Between a corkscrew's metal bell and the glass of a wine bottle goes a part that centres the bottle and keeps metal off it. Measured up from the bell's mouth, which is 33.6 mm across, the bell's hollow narrows to a ledge 28.6 mm across at 8.8 mm, with a 26 mm hole through to its top face at 11.8 mm, where two posts 5.5 mm wide stand left and right and overhang the hole by 0.7 mm. Bottle tops measure 27 to 33 mm, corks of up to 24 mm must pass, the bell presses down with 464 N on a stubborn cork, and 200,000 a year must go in from below without tools, stay in, and stand wine and washing.

The part has to be softer than glass, safe with wine and able to snap in, so it is injection-moulded in polypropylene.

A 24 mm hole passes the cork, though the largest has no play in it. Round it, 3 mm above the mouth, lies a flat seat out to about 27 mm for the smaller tops. From there a cone opens to 32.4 mm and centres wider ones. A 33 mm top only meets the outer rim, which should be tried on real bottles.

The shoulder bears up against the ledge, and a 25.8 mm neck fills the 26 mm hole. The neck ends 0.1 mm below the bell's top face, because the posts overhang the hole. Only two hooks rise above it, at front and back, clear of the posts. Each is 6 mm wide and catches 0.35 mm over the edge, little enough to spring through. Slides in the mould form their undersides.

The model, in FreeCAD:

```python
"""Liner. The plastic ring that bears on the glass. It goes up into the bell, and two hooks snap over the top.

Z points up, and the origin is on the axis, 70.2 above the bell's mouth.
"""

from math import radians, sin, tan

import FreeCAD as App
import Part
from FreeCAD import Vector

inside_r = 0.4  # small inside corners
bell_top = -58.4
bell_rim = -70.2
bead_r, bead_h = 18.3, 1.8
hole_r = 13
ledge = -61.4
ledge_r = 14.3
mouth_r = 16.8
cork_hole_d = 24
seat, seat_r, cone_r = bell_rim + 3, 14, 16.2  # for wine bottle necks of 27 to 33 across
liner_wall, liner_play, liner_draft = 1.3, 0.1, 0.7
hook_w, hook_catch, hook_h = 6, 0.35, 0.5


def turned(points, rounds=()):
    """Solid of revolution about Z from a half section, with some of its corners rounded."""
    radii = dict(rounds)
    corners = [Vector(x, 0, z) for x, z in points]
    edges = []
    last = corners[0]
    for i in range(1, len(corners)):
        corner = corners[i]
        r = radii.get(points[i])
        if r is None:
            edges.append(Part.makeLine(last, corner))
            last = corner
            continue
        a = (corners[i - 1] - corner).normalize()
        b = (corners[(i + 1) % len(corners)] - corner).normalize()
        half = a.getAngle(b) / 2
        start = corner + a * (r / tan(half))
        middle = corner + (a + b).normalize() * (r / sin(half) - r)
        end = corner + b * (r / tan(half))
        edges.append(Part.makeLine(last, start))
        edges.append(Part.Arc(start, middle, end).toShape())
        last = end
    edges.append(Part.makeLine(last, corners[0]))
    return Part.Face(Part.Wire(edges)).revolve(Vector(0, 0, 0), Vector(0, 0, 1), 360)


def liner_room():
    """The liner's inside: the cone that centres the bottle, the seat, and the cork hole."""
    top, bore_r = bell_top + liner_play + hook_h, cork_hole_d / 2
    edge = (bore_r + (top - seat) * tan(radians(liner_draft)), seat)
    return turned(
        [(0, bell_rim), (cone_r, bell_rim), (seat_r, seat), edge, (bore_r, top), (0, top)],
        [(edge, 0.3), ((seat_r, seat), 0.8)],
    )


lean = tan(radians(liner_draft))
neck_r, body_r, rim_r = hole_r - liner_play, ledge_r - 0.5, mouth_r - liner_play
back, top, barb = seat + liner_wall, bell_top - liner_play, bell_top + liner_play

# hooks
hooks = turned([
    (0, top),
    (neck_r, top),
    (neck_r, barb),
    (hole_r + hook_catch, barb),
    (hole_r + hook_catch, barb + 0.15),
    (neck_r, barb + hook_h),
    (0, barb + hook_h),
]).common(Part.makeBox(hook_w, 2 * bead_r, -2 * bell_rim, Vector(-hook_w / 2, -bead_r, bell_rim)))

# skirt, body and neck
elbow = (seat_r + 0.8, back)
waist = (body_r + (ledge - back) * lean, back)
nook = (neck_r + (top - ledge) * lean, ledge)
ring = turned(
    [
        (0, bell_rim),
        (rim_r, bell_rim),
        (rim_r - 0.2, bell_rim + bead_h),
        elbow,
        waist,
        (body_r, ledge),
        nook,
        (neck_r, top),
        (0, top),
    ],
    [(elbow, 1), (waist, inside_r), (nook, inside_r)],
)

result = hooks.fuse(ring).cut(liner_room()).removeSplitter()
Part.show(result)
```
